In a robot's wrist, this shaft takes the drive from a belt pulley into the reducer that tilts the tool.

Positions along it, from the wrist's centre:
- 47 to 65.5 mm: the reducer's input gear, bore 20 with a keyway.
- 70 to 82 and 119 to 131 mm: two 6005 bearings, 25 × 47 × 12, both pushed on from the pulley's end.
- 111 to 118 mm: a rotary shaft seal, 25 × 42 × 7, whose lip runs on the shaft and keeps the reducer's oil from the belt.
- 131 to 157 mm: the pulley, bore 20 with a keyway, which must not creep off.
- Both keys are 6 × 6 × 18.
- Below 46 mm the opening round the shaft is 28 mm wide, and a wall closes it at 40 mm. A cover lies at 162 mm.

Peak torque is 31 N m, reversing, at up to 2,200 rpm. 1,500 are needed a year.

No teeth are cut on this shaft and its torque is modest, so C45 will do, but not soft all along: at 2,200 rpm the seal's lip rubs at π × 0.025 × 2,200 / 60 = 2.9 m/s, and wants at least 45 HRC under it. The journal is therefore induction-hardened to 55 HRC from 109 to 120 mm and then ground, with a plunge cut under the lip, as spiral marks would pump oil past it. Turning and grinding on the same two centres keeps both 20 mm ends true to the 25 mm journal.

A 32 mm collar from 66 to 70 mm parts the two sides: the first bearing rests against one face, and the input gear has the other 0.5 mm behind it. The gear's end stops at 44 mm, 4 mm short of the wall, and the pulley's end at 160.

Both key seats are 3.5 mm deep. On a 20 mm shaft 31 N m means 3.1 kN at the key, or 103 MPa on the 12 × 2.5 mm in the hub. Even on the 16.5 mm left under the seat, torsion is only 16 × 31,000 / (π × 16.5³) = 35 MPa.

A circlip groove at 157 mm keeps the pulley on.

CAD program (FreeCAD, mm):

```python
"""Input shaft."""

import FreeCAD as App
import Part
from FreeCAD import Vector

LEAD_IN = 0.5
PRESS = 0.03
PULLEY_WIDTH = 26
BALL_BEARINGS = {"6005": (25, 47, 12), "6007": (35, 62, 14), "6207": (35, 72, 17), "6009": (45, 75, 16), "6014": (70, 110, 20)}
KEY = 6
KEY_LENGTH = 18
KEY_SEAT = 3.5
KEY_SLOT = KEY - PRESS  # P9
CARTRIDGE_FROM = 70
CARTRIDGE_TO = 131
STUB_SHAFT = 20
SHAFT_END = 160
X = Vector(1, 0, 0)
Z = Vector(0, 0, 1)


def turn(profile):
    """Revolves a profile (radius, height) about the Z axis."""
    points = [Vector(r, 0, z) for r, z in profile]
    face = Part.Face(Part.makePolygon(points + points[:1]))
    return face.revolve(Vector(0, 0, 0), Z, 360)


def stepped(steps, start):
    """A shaft's outline through (diameter, end) steps with a lead-in on each edge."""
    points = []
    for k, (d, end) in enumerate(steps):
        r, edge = d / 2, d / 2 - LEAD_IN
        points += [(edge, start), (r, start + LEAD_IN)] if k == 0 or d > steps[k - 1][0] else [(r, start)]
        points += [(r, end - LEAD_IN), (edge, end)] if k == len(steps) - 1 or d > steps[k + 1][0] else [(r, end)]
        start = end
    return points


def closed(outside):
    """The section between an outline and the axis."""
    return outside + [(0, outside[-1][1]), (0, outside[0][1])]


def key_seat(d, middle):
    floor = d / 2 - KEY_SEAT
    r = KEY_SLOT / 2
    low = middle - KEY_LENGTH / 2
    high = middle + KEY_LENGTH / 2
    a, b = Vector(floor, -r, low + r), Vector(floor, r, low + r)
    c, e = Vector(floor, r, high - r), Vector(floor, -r, high - r)
    slot = Part.Wire([
        Part.Arc(a, Vector(floor, 0, low), b).toShape(),
        Part.LineSegment(b, c).toShape(),
        Part.Arc(c, Vector(floor, 0, high), e).toShape(),
        Part.LineSegment(e, a).toShape(),
    ])
    return Part.Face(slot).extrude(X * (d - floor))


JOURNAL = BALL_BEARINGS["6005"][0]
SHAFT_STEPS = [(32, CARTRIDGE_FROM), (JOURNAL, CARTRIDGE_TO), (STUB_SHAFT, SHAFT_END)]
PULLEY_KEY = CARTRIDGE_TO + PULLEY_WIDTH / 2
INPUT_KEY = 55
INPUT_FROM = 44
CLIP_GROOVE = (19, CARTRIDGE_TO + PULLEY_WIDTH, 1.3)  # DIN 471, 20 x 1.2
INPUT_SHAFT = stepped([(STUB_SHAFT, CARTRIDGE_FROM - 4), *SHAFT_STEPS], INPUT_FROM)


def groove(d, start, width):
    base = Vector(0, 0, start)
    return Part.makeCylinder(d / 2 + 3, width, base).cut(Part.makeCylinder(d / 2, width, base))


shaft = turn(closed(INPUT_SHAFT))
shaft = shaft.cut(key_seat(STUB_SHAFT, INPUT_KEY))
shaft = shaft.cut(groove(*CLIP_GROOVE))
shaft = shaft.cut(key_seat(STUB_SHAFT, PULLEY_KEY))

result = shaft.removeSplitter()
Part.show(result)
```
